- Holds a motor's two plugs on a 100 mm square pedestal, under a cable hood. 1,500 a year.
- Datum: the pedestal's middle, x across, y to the rear.
- Power plug: body 45.5 x 21 mm, corners R3.5, at y = −11. Its flange sits below, with M4 threads at x = ±28.75.
- DB-25 plug at y = 19.5, flange below, M2.5 threads at x = ±23.52.
- The pedestal has M4 threads at (±33, ±33), with 0.5 mm shims.
- Two guide pins with 8 mm collars stand on the pedestal at (±33, 12.5). They, not this part, guide the hood.
- The hood's M5 screws enter the pedestal at (±42.75, ±42.75). No screw head may stand up under the hood.
- Some oil mist gets in.

Flush heads set the thickness. An M4 countersink, 8 mm wide over a 4.5 mm hole, is 1.75 mm deep, so 2 mm sheet just holds it. All eight screws are countersunk.

The plate is DC01 steel, laser cut flat, countersunk, then zinc plated against the mist. It is 81 mm square. Corners of R10 keep it more than 4 mm from the hood's screw holes.

The power opening stands 0.8 mm off the plug's body, and the D-shaped opening 0.3 mm off its shell, so each plug can settle before its screws are tightened. Holes of 9.5 mm leave 0.75 mm round the pins' collars. The pins therefore take their position from the pedestal, whatever the plate does.

The tightest spots are between the plugs' countersinks and openings, at the top face: 28.75 − 4 − 23.55 = 1.2 mm of metal at the power plug, and about 1.0 mm at the DB-25.

CAD program (CadQuery, mm):

```python
"""Connector plate."""

import math
import cadquery as cq

CLEARANCE = {2.5: 2.9, 3: 3.4, 4: 4.5, 5: 5.5, 10: 11}
PLATE_W, PLATE_L, PLATE_T, PLATE_R = 81, 81, 2, 10
PLATE_M, POWER_M, SIGNAL_M = 4, 4, 2.5
PLATE_SCREW_PITCH = 66
COUNTERSINK = {2.5: 5, 4: 8}  # JIS B 1111 heads
GUIDE_PINS = [(side * 33, 12.5) for side in (-1, 1)]
GUIDE_HOLE_D = 9.5
SHELL_SLANT = 80
SHELL_PLAY = 0.3
POWER_AT = -11
POWER_SHELL = (45.5, 21, 3.5)
POWER_SCREW_PITCH = 57.5
POWER_PLAY = 0.8
SIGNAL_AT, SIGNAL_SHELL, SIGNAL_WALL, SIGNAL_SCREW_PITCH = 19.5, (38.96, 8.36, 2.6), 0.4, 47.04


def square(pitch):
    return [(x * pitch / 2, y * pitch / 2) for x in (-1, 1) for y in (-1, 1)]


PLATE_HOLES = square(PLATE_SCREW_PITCH)
POWER_HOLES = [(side * POWER_SCREW_PITCH / 2, POWER_AT) for side in (-1, 1)]
SIGNAL_HOLES = [(side * SIGNAL_SCREW_PITCH / 2, SIGNAL_AT) for side in (-1, 1)]


def grown(size, by):
    """Length, width and corner radius of an outline that stands off by so much."""
    return size[0] + 2 * by, size[1] + 2 * by, size[2] + by


def d_outline(grow=0):
    """The signal plug's D, wide side to the rear."""
    length, width, radius = grown(SIGNAL_SHELL, grow)
    rear = length / 2 + radius * (1 / math.tan(math.radians(SHELL_SLANT / 2)) - 1)
    front = rear - width / math.tan(math.radians(SHELL_SLANT))
    corners = [(-front, -width / 2), (front, -width / 2), (rear, width / 2), (-rear, width / 2)]
    return cq.Sketch().polygon(corners + corners[:1]).vertices().fillet(radius)


power_length, power_width, power_radius = grown(POWER_SHELL, POWER_PLAY)
power_opening = (
    cq.Workplane("XY", origin=(0, POWER_AT, 0))
    .rect(power_length, power_width)
    .extrude(PLATE_T)
    .edges("|Z")
    .fillet(power_radius)
)
signal_opening = (
    cq.Workplane("XY", origin=(0, SIGNAL_AT, 0))
    .placeSketch(d_outline(SIGNAL_WALL + SHELL_PLAY))
    .extrude(PLATE_T)
)

plate = (
    cq.Workplane("XY")
    .rect(PLATE_W, PLATE_L)
    .extrude(PLATE_T)
    .edges("|Z")
    .fillet(PLATE_R)
    .cut(power_opening)
    .cut(signal_opening)
    .faces(">Z")
    .workplane(origin=(0, 0, PLATE_T))
    .pushPoints(GUIDE_PINS)
    .hole(GUIDE_HOLE_D)
)
for places, m in ((PLATE_HOLES, PLATE_M), (POWER_HOLES, POWER_M), (SIGNAL_HOLES, SIGNAL_M)):
    plate = (
        plate.faces(">Z")
        .workplane(origin=(0, 0, PLATE_T))
        .pushPoints(places)
        .cskHole(CLEARANCE[m], COUNTERSINK[m], 90)
    )

result = plate
```
